This disc carries a plain-back 250 mm chuck on a lathe spindle. The buyer turns and drills its chuck side. Sizes are in mm, from the spindle axis and flange face.

- Nose: male taper 139.719 at the face, 7.125° a side, up to 17.46 long; flange 209.5 across.
- Four tapped holes, 90° apart on 171.45, take M16 × 35 socket screws (head 24 × 16), 62.5 kN each, 20 of thread engaged.
- Drive button: 23.81 × 6.35, same circle, 30° anticlockwise from a hole, seen from the chuck.
- Chuck: boss 200 × 4.5, M12 bolts on 224.
- Bar of 65 passes through.
- The buyer can turn off 18, with heads still 5 below.
- Loads: 800 N m; 5 kN radial, 150 ahead of the chuck face; 2,000 rpm, with coolant.
- Limits: 290 across, 65 thick, 20 kg.
- Quantity: 1,200 a year.

The screws decide the thickness. A 35 mm screw with 20 in the flange allows 15 of grip; I use 13. Adding the 16 head, 5 of cover and 18 of stock gives 52, so the plate is 55 thick, with counterbores 26 across and 42 deep. Their corners have a 0.76 radius, because the preload peaks there.

Grey iron takes the 435 MPa under each head in compression and cuts easily on the buyer's lathe. At 1,200 a year it is sand cast, then turned, milled, drilled and ground.

The cone is 139.71 at the face, just under the nose, so the screws close cone and face together. A groove at its foot lets the grinding wheel run out. The floor, at 20.5, clears the nose by 3. A raised ring of 213 covers the flange and limits the ground area.

One 24.2 pocket fits the button and allows a single position. The 72 bore passes the bar, and the 260 rim leaves 12 outside the M12 threads.

The model, in build123d:

```python
"""Back plate."""

from math import radians, tan
from build123d import *

PLATE_D = 260
PLATE_T = 55  # the chuck side is flat, with stock for the boss that the buyer turns
RIM_CHAMFER = 1
SEAT_D = 213  # raised ring that bears on the spindle flange
SEAT_RISE = 1  # with a 45 degree flank
BORE_D = 72
EDGE_BREAK = 0.5  # mouths of cone, bore and counterbores
CONE_D = 139.71  # at the seating face, ground to 139.701 to 139.714: under the nose, so that cone and face both bear
CONE_ANGLE = 7.125  # a side
CONE_LENGTH = 14.3
RECESS_DEPTH = 20.5  # 17.46 at least for a plate on the outer bolt circle: the floor clears A1 and A2 noses
GROOVE_W = 6.35  # wheel run-out round the floor, milled in one lap instead of turned
GROOVE_DEPTH = 1  # with a 45 degree inner flank
BOLT_CIRCLE = 171.45
SCREW_COUNT = 4
SCREW_ANGLE = 30  # from the drive button to the first screw
SCREW_HOLE_D = 18
SCREW_MOUTH_D = 22.5
SCREW_GRIP = 13  # iron under a screw's head
COUNTERBORE_D = 26  # DIN 974-1, for ISO 4762 M16 heads; it leaves a wall of 1.3 in a chuck boss of 200
COUNTERBORE_FILLET = 0.762  # 0.03 in: rounds the loaded corner, and stays clear of the head
HEAD_CHAMFER = 0.4  # clears the 17.7 fillet under a head that stands 0.5 off centre
POCKET_D = 24.2
POCKET_DEPTH = 8
POCKET_MOUTH_D = 28.5
POCKET_POINT = 140  # the drill's point


def cone_r(depth):
    """Radius of the taper at a depth under the seating face."""
    return CONE_D / 2 - depth * tan(radians(CONE_ANGLE))


RELIEF_R = cone_r(CONE_LENGTH)
GROOVE_R = RELIEF_R - GROOVE_W
GROOVE_Z = -RECESS_DEPTH - GROOVE_DEPTH
POINT_HEIGHT = POCKET_D / 2 / tan(radians(POCKET_POINT / 2))


def seat_edges(plate):
    """The circles on the floors of the counterbores, from the smallest to the largest."""
    level = plate.edges().filter_by(GeomType.CIRCLE).filter_by_position(Axis.Z, -SCREW_GRIP - 0.01, -SCREW_GRIP + 0.01)
    return level.group_by(SortBy.RADIUS)


with BuildPart() as plate:
    # Disc with the raised seating ring
    with Locations((0, 0, -PLATE_T)):
        Cylinder(PLATE_D / 2, PLATE_T - SEAT_RISE, align=(Align.CENTER, Align.CENTER, Align.MIN))
    chamfer(plate.edges().filter_by(GeomType.CIRCLE), RIM_CHAMFER)
    with BuildSketch(Plane.XY.offset(-SEAT_RISE)):
        Circle(SEAT_D / 2 + SEAT_RISE)
    extrude(amount=SEAT_RISE, taper=45)

    # Taper, relief groove and floor
    with BuildSketch(Plane.XZ):
        Polygon(
            (0, 0),
            (0, -RECESS_DEPTH),
            (GROOVE_R - GROOVE_DEPTH, -RECESS_DEPTH),
            (GROOVE_R, GROOVE_Z),
            (RELIEF_R, GROOVE_Z),
            (RELIEF_R, -CONE_LENGTH),
            (cone_r(EDGE_BREAK), -EDGE_BREAK),
            (cone_r(EDGE_BREAK) + EDGE_BREAK, 0),
            align=None,
        )
    revolve(axis=Axis.Z, mode=Mode.SUBTRACT)

    # Through bore
    Hole(BORE_D / 2)
    chamfer(plate.edges(Select.LAST).filter_by(GeomType.CIRCLE), EDGE_BREAK)

    # Screw holes, counterbored from the chuck side
    with PolarLocations(BOLT_CIRCLE / 2, SCREW_COUNT, SCREW_ANGLE):
        CounterSinkHole(SCREW_HOLE_D / 2, SCREW_MOUTH_D / 2, counter_sink_angle=90)
        with Locations(Location((0, 0, -PLATE_T), (180, 0, 0))):
            CounterSinkHole(COUNTERBORE_D / 2, COUNTERBORE_D / 2 + EDGE_BREAK, PLATE_T - SCREW_GRIP, 90)

    # Seats of the heads: a radius in the corner, a chamfer at the hole
    fillet(seat_edges(plate)[-1], COUNTERBORE_FILLET)
    chamfer(seat_edges(plate)[0], HEAD_CHAMFER)

    # Drive button pocket
    with Locations((BOLT_CIRCLE / 2, 0, 0)):
        Hole(POCKET_D / 2, POCKET_DEPTH)
    mouth = plate.edges(Select.LAST).filter_by(GeomType.CIRCLE).sort_by(Axis.Z)[-1]
    chamfer(mouth, (POCKET_MOUTH_D - POCKET_D) / 2)
    with Locations((BOLT_CIRCLE / 2, 0, -POCKET_DEPTH - POINT_HEIGHT / 2)):
        Cone(0, POCKET_D / 2, POINT_HEIGHT, mode=Mode.SUBTRACT)

result = plate.part
```
